Beside the column of a liquid filling machine, a flow meter and its pipe hang from a sheet shelf 156 mm wide, whose underside is 1280 mm above the floor. Design the post that holds up the shelf's edge nearest the column: it stands on a horizontal arm of box tube, 60 mm wide with its top at 720 mm, and its outer side lines up with the shelf's edge. The pipe's axis is 130 mm to the rear of the post's middle and 78 mm in from that edge, and the line weighs about 10 kg when full. It is welded at both ends in a wet room; forty a year.

From the arm's top at 720 to the shelf at 1280 mm the post is 560 mm long, and both ends are level. The shelf is flat, but the arm's top is flat over only 50 of its 60 mm: the post's front and rear walls stand over its rounded edges, where the gap opens to 5 mm at the outside, and the weld has to fill it. That needs no shaping of the post, so it is a length of 60 x 40 x 4 box tube in stainless 304, sawn square, with no other work.

The 60 mm side runs front to rear. It matches the arm's width, and it is the stiff way for the load, which hangs 130 mm to the rear. If this post carried the whole line alone, 98 N x 130 mm would give 12.7 N·m on about 11,000 mm³, and 98 N x 58 mm sideways 5.7 N·m on about 8,500 mm³: with the weight itself, about 2 MPa. Strength doesn't choose the tube; a wall that welds easily and a stand that doesn't shake do.

The 40 mm side lies across the shelf. The pipe asks nothing of it, as its axis passes 100 mm behind the post's rear face. The arm and the shelf close both ends of the tube.

The part in CadQuery (millimetres):

```python
"""Inner stand post, drawn lying down: x = 0 is its foot on the arm, 720 above the floor, and x runs up; y runs front to rear."""

import cadquery as cq

WALL, TUBE_R = 4, 5  # all box tube
TUBE, SLIM = 60, 40
STAND_Z, STAND_TOP = 680, 1280


def box_tube(w, h, length):
    """Box tube along x, w wide and h high."""
    bore = (
        cq.Workplane("YZ")
        .rect(w - 2 * WALL, h - 2 * WALL)
        .extrude(length)
        .edges("|X")
        .fillet(TUBE_R - WALL)
    )
    return cq.Workplane("YZ").rect(w, h).extrude(length).edges("|X").fillet(TUBE_R).cut(bore)


result = box_tube(TUBE, SLIM, STAND_TOP - STAND_Z - SLIM)
```
